Two rods, one beside each link, keep the flange of a loading arm level. Each has an eye at both ends; this is that eye.

- Bearing: sealed double-row tapered, 40 x 74 x 40. It goes in from one side and is held there by a cap with a 4 mm spigot and four M6 screws on a 93 circle.
- On the other side a spacer of 52 diameter reaches 6 mm into the eye and bears on the bearing's inner ring.
- The rod is a steel tube of 40 outside diameter, in the middle plane of the eye. It ends 75 from the bearing's axis.
- Load: 10 kN, pull and push.
- The bearings at the two ends of a rod must be parallel.
- 80 a year.

The thickness adds up from the neighbours: 40 of bearing, 4 of spigot and a lip of 6 to stop the outer ring, so 50. The lip's hole is 62 and clears the spacer by 5 all round.

The eye is 110 across, which leaves 18 round the bearing and room for the M6 threads. Its neck is 56 x 50 with a socket 30 deep for the tube. At the socket 1,540 mm² remain, so 10 kN gives 6.5 MPa. Stiffness round the bearing and a good weld matter more than strength.

I mill it from a block of S235, which welds well to the tube. At 80 small pieces a year a casting would save little, and iron would weld badly. The bearing's seat is bored only after both eyes are on their tube, since welding would pull two finished bores out of parallel.

The part in CadQuery (millimetres):

```python
"""Rod eye."""

import math
import cadquery as cq

LEAD_IN = 0.8
EYE_D = 110
EYE_W = 50
EYE_BEARING_D = 74
EYE_LIP = 6
EYE_NECK = 105
ROD_TUBE_D = 40
ROD_SOCKET = 30
SCREWS = {6: (1, 6.6, 10, 5)}
RING_GRIP = 0.02


def polar(radius, angle):
    return radius * math.cos(math.radians(angle)), radius * math.sin(math.radians(angle))


def ring(circle, count, start=0.0):
    return [polar(circle / 2, start + 360 * k / count) for k in range(count)]


def outline(*rounds):
    """A wire that runs anticlockwise round circles (x, y, radius); a negative radius is a hollow corner, 0 a sharp one."""
    pairs = list(zip(rounds, rounds[1:] + rounds[:1]))
    normals = [math.atan2(b[1] - a[1], b[0] - a[0]) - math.acos((a[2] - b[2]) / math.dist(a[:2], b[:2])) for a, b in pairs]
    on = lambda c, normal: (c[0] + c[2] * math.cos(normal), c[1] + c[2] * math.sin(normal))
    wire = cq.Workplane("XY").moveTo(*on(rounds[0], normals[0]))
    for (a, b), first, second in zip(pairs, normals, normals[1:] + normals[:1]):
        wire = wire.lineTo(*on(b, first))
        if b[2]:
            turn = (second - first) % math.tau - math.tau * (b[2] < 0)
            wire = wire.threePointArc(on(b, first + turn / 2), on(b, second))
    return wire.close()


def tapped(part, screw, depth, spots):
    """Threaded holes in the top face, each with the end of its core hole below the thread."""
    pitch = SCREWS[screw][0]
    top = part.faces(">Z").workplane(origin=(0, 0, 0))
    part = top.pushPoints(spots).circle(screw / 2).cutBlind(-depth)
    top = part.faces(">Z").workplane(origin=(0, 0, 0))
    return top.pushPoints(spots).circle((screw - pitch) / 2).cutBlind(-(depth + 2 * pitch))


CAP_RING, EYE_HOLE = ring(93, 4, 45), 62


def make_rod_eye():
    part = (
        outline((0, 0, EYE_D / 2), (75, -58, -30), (EYE_NECK - 4, -24, 4), (EYE_NECK - 4, 24, 4), (75, 58, -30))
        .extrude(EYE_W)
        .faces(">Z").workplane(origin=(0, 0, 0))
        .hole(EYE_HOLE)
    )

    # The seat of a rod end's bearing, and the threads for its cap.
    part = (
        part.faces(">Z").workplane(origin=(0, 0, 0))
        .circle((EYE_BEARING_D - RING_GRIP) / 2)
        .cutBlind(-(EYE_W - EYE_LIP))
        .edges(cq.selectors.NearestToPointSelector((0, 0, EYE_W)))
        .chamfer(LEAD_IN)
    )
    part = tapped(part, 6, 16, CAP_RING)

    return (
        part.faces(">X").workplane(origin=(0, 0, EYE_W / 2))
        .circle((ROD_TUBE_D + 0.1) / 2)
        .cutBlind(-ROD_SOCKET)
    )


result = make_rod_eye()
```
